The arms of a cargo drone fold by 90 degrees, and their cables run through the middle of the hinge. Each aluminium hinge half needs a smooth lining where the cables pass.
- Seat: a bore of 24.0 mm diameter, 20 mm deep from the hinge's end face. Behind it the passage widens to 32 mm or more. Toward the hinge pin, the seat's wall is cut away over the first 9 mm, by up to a third of the round, and the other half's lugs turn there 0.5 mm outside the bore.
- Nothing may stand out of the end face, which butts on the other half.
- Two power leads of 8 mm and a 4 mm signal cable pass. The signal cable's plug, 10 mm across, is drawn through beside the leads.
- In folding, the cables slide a little and bend at the mouth, to a radius of 25 mm.
- Outdoors, -10 to +40 °C; no grease.
- 800 a year.

Acetal slides well on cable sheaths without grease, and turns cleanly from bar. The outside is 24.08 mm, a light press in the 24.0 mm seat. That press alone doesn't hold in the cold. Acetal shrinks by about 0.09 mm per metre and kelvin more than aluminium, which from 20 to -10 °C takes 0.06 of the 0.08 mm, and creep takes the rest. The cables could then drag the liner out of its seat. It therefore has a groove round the middle of its outside, 1.5 mm wide and 0.5 mm deep, which is filled with epoxy as it is pressed in. Epoxy hardly sticks to acetal, but it sticks to the seat and keys into the groove. At 19.5 mm long the liner stays below the end face. Pressed in to 0.25 mm below it, the liner has its groove 9.25 to 10.75 mm deep, just behind the cut in the seat's wall, so the epoxy meets the seat all round. Epoxy that smears on the edges of the cut is wiped off before it sets, because the other half's lugs turn there.

The largest bundle is two 8 mm leads beside the 10 mm plug, which together need a circle of about 19 mm. A 21 mm bore passes them and leaves a wall of 1.5 mm, and of 1.0 mm under the groove.

Cables chafe where they leave a bore at an angle. Both ends therefore flare over 3 mm, to 23.2 mm at the mouth. One flare serves the folding side, and the other the step into the wider passage. Because both ends are alike, the liner can't be pressed in the wrong way round.

CAD program (build123d, mm):

```python
"""Lead liner. Pressed into each half of the hinge, so that the leads slide and bend on plastic."""

from build123d import *

LEAD_BORE = 24
LINER_BORE = 21
LINER_L = 19.5
LINER_GROOVE = (1.5, 0.5)  # width, depth; filled with epoxy, which keys the liner to its seat behind the cut in the wall


def turned(profile, axis=Axis.Z):
    """A round piece from its half section: (radius, z) about Z, or (x, radius) about X."""
    with BuildPart() as piece:
        with BuildSketch(Plane.XZ):
            Polygon(*profile, align=None)
        revolve(axis=axis)
    return piece.part


LINER_D, LINER_FLARE = LEAD_BORE + 0.08, [(LINER_BORE / 2 + 1.1, 0), (LINER_BORE / 2 + 0.35, 1), (LINER_BORE / 2, 3)]

flare = [(r, LINER_L - z) for r, z in LINER_FLARE]

width, depth = LINER_GROOVE
groove = [(LINER_D / 2 - deep, (LINER_L + side * width) / 2) for side, deep in ((-1, 0), (-1, depth), (1, depth), (1, 0))]

result = turned([(LINER_D / 2, 0), *groove, (LINER_D / 2, LINER_L), *flare, *LINER_FLARE[::-1]])
```
